Background: two rows of battery cells stand side by side in an open-ended channel on a mobile machine. One of these parts at each end spreads the grip of two straps over both rows.

Requirements:
- The channel is 331 mm wide inside; the part stands on its floor.
- The cells' tops are 116 mm above that floor and carry live poles.
- A foam pad, 323 by 100 mm and 10 mm thick when free, lies between part and cells. It should be squeezed by 2 to 4 mm.
- The straps' legs are 60 mm wide, centred 80.5 mm either side of the middle, 11 mm from the 1 mm insulating sheets that cover the cells' ends.
- With the machine tilted 35 degrees sideways, 31.7 kg of cells lean on one end.
- Twenty a year.

Thickness follows from the 11 mm between the cells' end sheets and the straps. A 4 mm plate leaves 7 mm for the pad, which squeezes it by 3 mm, in the middle of its range.

The plate is 327 mm wide, so it drops into the channel with 2 mm at each side and covers the whole pad. Its height of 100 mm matches the pad and keeps the metal 16 mm below the cells' tops.

Leaning cells press with 31.7 × 9.81 × sin 35° = 178 N. The squeezed pad presses harder: at about 50 kPa, usual for closed-cell rubber foam squeezed by 30 per cent, its 323 × 100 mm give 1,615 N. Together that is about 1,790 N. The straps sit near the quarter points, so the plate bends most where it overhangs them: about 18,900 N mm on a 100 × 4 mm section, or 71 MPa. Flat 5052-H32 sheet yields at 160 MPa or more, so no fold or rib is needed. It is laser-cut with 4 mm corner radii and anodised. The straps hold it, so it has no holes.

The model, in FreeCAD:

```python
"""End plate, drawn lying flat about its middle: x runs across the channel and y upward, with the channel's floor at y = -50; the pad lies against z = 0."""

import FreeCAD as App
import Part
from FreeCAD import Vector

END_PLATE = (327, 100, 4)


def plain_sheet(length, width, t, radius):
    """An upright block with rounded corners."""
    sheet = Part.makeBox(length, width, t, Vector(-length / 2, -width / 2, 0))
    upright = [e for e in sheet.Edges if e.BoundBox.ZLength > t / 2]
    return sheet.makeFillet(radius, upright)


result = plain_sheet(*END_PLATE, 4)
Part.show(result)
```
